- Soft guard under the end of a drone's arm, for tilted landings. The craft weighs 1.1 kg and stands on its battery, 40.5 mm below the arm's underside.
- Datum: the arm's underside on the motor axis; x outward.
- Four M3 motor screws on a 19 mm circle pass through flanged metal spacers that bear on the arm: body 4.5 mm across and 1.8 long, flange 7 mm.
- At x = -38 the 6 mm arm has a 3 mm hole, widened to 4.5 mm for the top 2.2 mm with a drill, whose 118° point leaves a conical seat below that. Nothing may stand above the arm there, because leads cross it.
- A 1.5 mm key must reach a screw on the motor axis from below.
- Damp grass and grit.
- 1,200 a year.

This piece must give in a knock without loosening the motor, so it is moulded in TPU and the spacers carry the screws' clamping. Its sole is 2 mm thick against their 1.8 mm, so they nip it by 0.2. The holes are 4.3 mm and hold the spacers during assembly.

Under the motor a foot 11 mm deep takes the landing. It starts 12 mm across, which just clears the spacers' flanges. A skid 27 mm long and 9 deep guards the arm further in. Both are hollow with 1.8 mm walls, open toward the arm and drafted 5°, so a plain core forms them. A 3 mm hole in the foot drains it and passes the key. The skid's joint with the arm isn't sealed, and without a drain water and grit would collect in it up to 7.2 mm deep, so it too has a 3 mm hole, through its floor at x = -26. The skid's far end is buttoned on by a peg with a 2.9 mm neck and a 3.8 mm head, which ends 0.1 mm below the arm's top. TPU is soft enough for that head to strip from the mould.

CAD program (CadQuery, mm):

```python
"""Bumper. Origin under the arm on the motor axis. The motor screws hold its sole, and a barbed peg the far end of its skid."""

from math import cos, radians, sin, tan
import cadquery as cq

ARM_T = 6
MOTOR_PCD, MOTOR_HOLE_ANGLE = 19, 45  # 4 x M3 motor foot
SOLE_T, BUMPER_WALL, BUMPER_DRAFT = 2, 1.8, 5
SKID_X, SKID_L, SKID_W, SKID_H = -30, 27, 13, 9
PEG_X = -38
PEG_D = 2.9
PEG_HEAD = 3.8
PEG_BORE = 4.5
PEG_BORE_H = 2.2
FOOT_D, FOOT_H = 12, 11
FOOT_HOLE = 3  # drains the foot, and lets a key through to the end screw
SKID_HOLE_X, SKID_HOLE = -26, 3  # drains the skid
BUSH_D = 4.5
BUSH_GRIP = 0.2


def outline(corners):
    """A sketch from corners (u, v) or (u, v, radius)."""
    points = [c[:2] for c in corners]
    sketch = cq.Sketch().polygon([*points, points[0]])
    for u, v, radius in (c for c in corners if len(c) == 3):
        sketch = sketch.vertices(cq.selectors.NearestToPointSelector((u, v, 0))).fillet(radius).reset()
    return sketch


def both_sides(half):
    """An outline that is symmetric about x, from its corners at y >= 0."""
    return [*half, *[(c[0], -c[1], *c[2:]) for c in reversed(half) if c[1]]]


def point_angle(d):
    """Depth of a 118 degree drill point."""
    return d / 2 / tan(radians(59))


MOTOR_HOLES = [(MOTOR_PCD / 2 * cos(radians(MOTOR_HOLE_ANGLE + 90 * k)), MOTOR_PCD / 2 * sin(radians(MOTOR_HOLE_ANGLE + 90 * k))) for k in range(4)]


def bumper_lumps(wall=0):
    """Skid and foot under the sole, or with a wall the rooms in them."""
    skid = (
        cq.Workplane("XY")
        .placeSketch(cq.Sketch().rect(SKID_L - 2 * wall, SKID_W - 2 * wall).vertices().fillet(5 - wall).reset())
        .extrude(wall - SKID_H, taper=BUMPER_DRAFT)
        .faces("<Z").edges().fillet(3.5 - wall)
        .translate((SKID_X, 0, 0))
    )
    foot = (
        cq.Workplane("XY")
        .circle(FOOT_D / 2 - wall)
        .extrude(wall - FOOT_H, taper=BUMPER_DRAFT)
        .faces("<Z").edges().fillet(3 - wall)
    )
    return skid.union(foot)


def skid_peg():
    """Stands on the skid's floor; its head opens out in the arm's counterbore."""
    floor, on_seat = BUMPER_WALL / 2 - SKID_H, lambda d: (d / 2, ARM_T - PEG_BORE_H - point_angle(PEG_BORE - d))
    return (
        cq.Workplane("XZ")
        .polyline([(0, floor), (PEG_HEAD / 2 + 0.2, floor), (PEG_HEAD / 2, 0), (PEG_D / 2, 0), on_seat(PEG_D), on_seat(PEG_HEAD), (PEG_HEAD / 2, ARM_T - PEG_BORE_H + 0.3),
                   (1.1, ARM_T - 0.1), (0, ARM_T - 0.1)])
        .close()
        .revolve(360, (0, 0, 0), (0, 1, 0))
    )


sole = both_sides([(12, 7, 4), (7, 12.8, 6), (-7.5, 13, 8), (-14.5, 5, 3), (SKID_X + SKID_L / 2 - 3, 5)])
bumper = (
    cq.Workplane("XY")
    .placeSketch(outline(sole))
    .extrude(-SOLE_T)
    .union(bumper_lumps())
    .cut(bumper_lumps(BUMPER_WALL))
    .union(skid_peg().translate((PEG_X, 0, 0)))
)
bumper = bumper.pushPoints([(0, 0)]).hole(FOOT_HOLE)
bumper = bumper.pushPoints([(SKID_HOLE_X, 0)]).hole(SKID_HOLE)
bumper = bumper.pushPoints(MOTOR_HOLES).hole(BUSH_D - BUSH_GRIP)

result = bumper
```
